- Guides a lift's moving plate on a post and acts as the hard stop at both ends of travel.
- Datum: post axis; top of the fixed lower plate at z = 0, underside of the fixed upper plate at z = 119.
- Post: hardened steel, 19.9 mm.
- Moving plate: aluminium, 28 mm bore. Its underside travels from z = 20 to z = 80. On top, a 42 mm recess round the bore has its floor 19 mm above the underside.
- The stop must act 1 mm beyond the travel at each end.
- If a limit switch fails, the drive can press each bush onto its stop with 6.7 kN, up or down.
- Side load in use: up to 0.9 kN.
- 900 a year.

The stops set the length: 119 - 60 - 2 x 1 = 57 mm. That is also a good guiding length, and 0.9 kN on 20 x 57 mm is only 0.8 MPa. Phosphor bronze runs well on the hard post, and seat and bore are turned in one chucking so that they share an axis.

The bush goes in from below. Its upper part is 27.9 mm and slips through the plate's bore; the seat of 28.04 mm then presses in. A 34 mm flange, 4 mm thick, lies under the plate with its top at z = 19 on the bush, which leaves the lower end 1 mm clear at the bottom of travel. Pressing down, 6.7 kN on the flange's ring of 292 mm² is 23 MPa on the aluminium.

Pressing up, a press fit alone could slide, so a groove for a 28 mm circlip lies level with the recess floor.

The model, in FreeCAD:

```python
"""Guide bush. The carrier (the moving plate) rests on its flange, under a circlip; its two ends stop a carrier that runs past its switches.
The bush's lower end is z = 0; at the bottom of travel it stands 1 mm above the lower plate. BASE_Z, CARRIER_Z and TOP_Z are heights above the ground, with the lift down."""

import FreeCAD as App
import Part
from FreeCAD import Vector

LEAD_IN = 0.5
STROKE, OVERRUN = 60, 1
BASE_Z = 64
BASE_T = 25
BASE_TOP = BASE_Z + BASE_T
CARRIER_Z = 109
SPOT_Z = 19
TOP_Z = 208
POST_D = 20
SLEEVE_D, SLEEVE_FLANGE, SLEEVE_FLANGE_T = 28, 34, 4
SLEEVE_L = TOP_Z - BASE_TOP - STROKE - 2 * OVERRUN


def turned(*points):
    """Revolves the half section (diameter, z) about Z."""
    corners = [Vector(d / 2, 0, z) for d, z in points]
    face = Part.Face(Part.makePolygon(corners + corners[:1]))
    return face.revolve(Vector(0, 0, 0), Vector(0, 0, 1), 360)


SLEEVE_SEAT = CARRIER_Z - BASE_TOP - OVERRUN
SLEEVE_NECK = SLEEVE_SEAT + SPOT_Z
SLEEVE_FIT, SLEEVE_FREE, SLEEVE_UNDER = SLEEVE_D + 0.04, SLEEVE_D - 0.1, SLEEVE_SEAT - SLEEVE_FLANGE_T
CLIP_GROOVE = 26.6
CLIP_GROOVE_W = 1.6

c, over = LEAD_IN, SLEEVE_NECK + CLIP_GROOVE_W
result = turned(
    (POST_D, c), (POST_D + 2 * c, 0), (SLEEVE_D, 0), (SLEEVE_D, SLEEVE_UNDER), (SLEEVE_FLANGE, SLEEVE_UNDER), (SLEEVE_FLANGE, SLEEVE_SEAT), (SLEEVE_FIT, SLEEVE_SEAT),
    (SLEEVE_FIT, SLEEVE_NECK - 2), (SLEEVE_FREE, SLEEVE_NECK), (CLIP_GROOVE, SLEEVE_NECK), (CLIP_GROOVE, over), (SLEEVE_FREE, over),
    (SLEEVE_FREE, SLEEVE_L - 2 * c), (SLEEVE_FREE - 2 * c, SLEEVE_L), (POST_D, SLEEVE_L))
Part.show(result)
```
